A floor-cleaning robot rests at the front on one swivel caster. This part holds the caster below the chassis plate.

Datum: the caster's mounting face, on the swivel axis; x runs along the robot, y across.

- Caster: four M8 bolts at x ±28 and y ±38. Its wheel trails the swivel axis by 24 mm and must turn freely all round.
- The nuts above the mounting face must be reachable.
- Chassis plate: underside 112 mm above the datum, 8 mm thick, with two slots 30.2 mm long in x and 6 mm wide, centred at y ±75.5.
- Load: 1,200 N upward at the wheel during hard braking, with the wheel pointing any way.
- Wet floors with detergent.
- 300 a year.

The caster hangs 112 mm below the plate, so the part is a channel: a floor for the caster and two legs up to the slots. One 5 mm strip of S235, 80 mm wide, is laser cut and bent twice. It needs no welds of its own, and its open ends let a spanner reach the nuts.

The worst case is the wheel pointing sideways. The 24 mm trail then puts about 980 N on one pair of bolts and 220 N on the other. The floor bends with about 30 N m between the legs. Across two 9 mm holes, 62 mm of width is left, which gives 115 MPa, about half the yield strength.

Each leg narrows to a 30 mm tab. Its shoulders meet the plate's underside and set the height, and the tab ends 1 mm below the plate's top, which leaves room for a weld. Powder coat keeps the wet off.

CAD program (CadQuery, mm):

```python
"""Caster bracket. z = 0 is the ground; the caster's mounting face lies at z = 100."""

import cadquery as cq

FLOOR_Z = 220
PLATE_T = 8
T = 5
PLATE_Z = FLOOR_Z - PLATE_T
TAB = 30
CASTER_H = 100
CASTER_BOLTS = (56, 76)
CASTER_HALF = 78
CLEAR = {3: 3.4, 4: 4.5, 5: 5.5, 6: 6.6, 8: 9}

height = FLOOR_Z - 1 - CASTER_H

# U-shaped sheet, bent to the inside radius T
inside = (
    cq.Workplane("XY", origin=(0, 0, CASTER_H + T))
    .box(80, 2 * (CASTER_HALF - T), height, centered=(True, True, False))
    .edges("|X and <Z")
    .fillet(T)
)
bracket = (
    cq.Workplane("XY", origin=(0, 0, CASTER_H))
    .box(80, 2 * CASTER_HALF, height, centered=(True, True, False))
    .edges("|X and <Z")
    .fillet(2 * T)
    .cut(inside)
)

# Shoulders beside the tabs
shoulders = (
    cq.Workplane("XZ")
    .pushPoints([(s * (TAB / 2 + 20), PLATE_Z + 10) for s in (1, -1)])
    .rect(40, 20)
    .extrude(CASTER_HALF, both=True)
)

# Caster bolt holes
bolt_holes = (
    cq.Workplane("XY", origin=(0, 0, CASTER_H))
    .rarray(*CASTER_BOLTS, 2, 2)
    .circle(CLEAR[8] / 2)
    .extrude(T)
)

result = bracket.cut(shoulders).cut(bolt_holes)
```
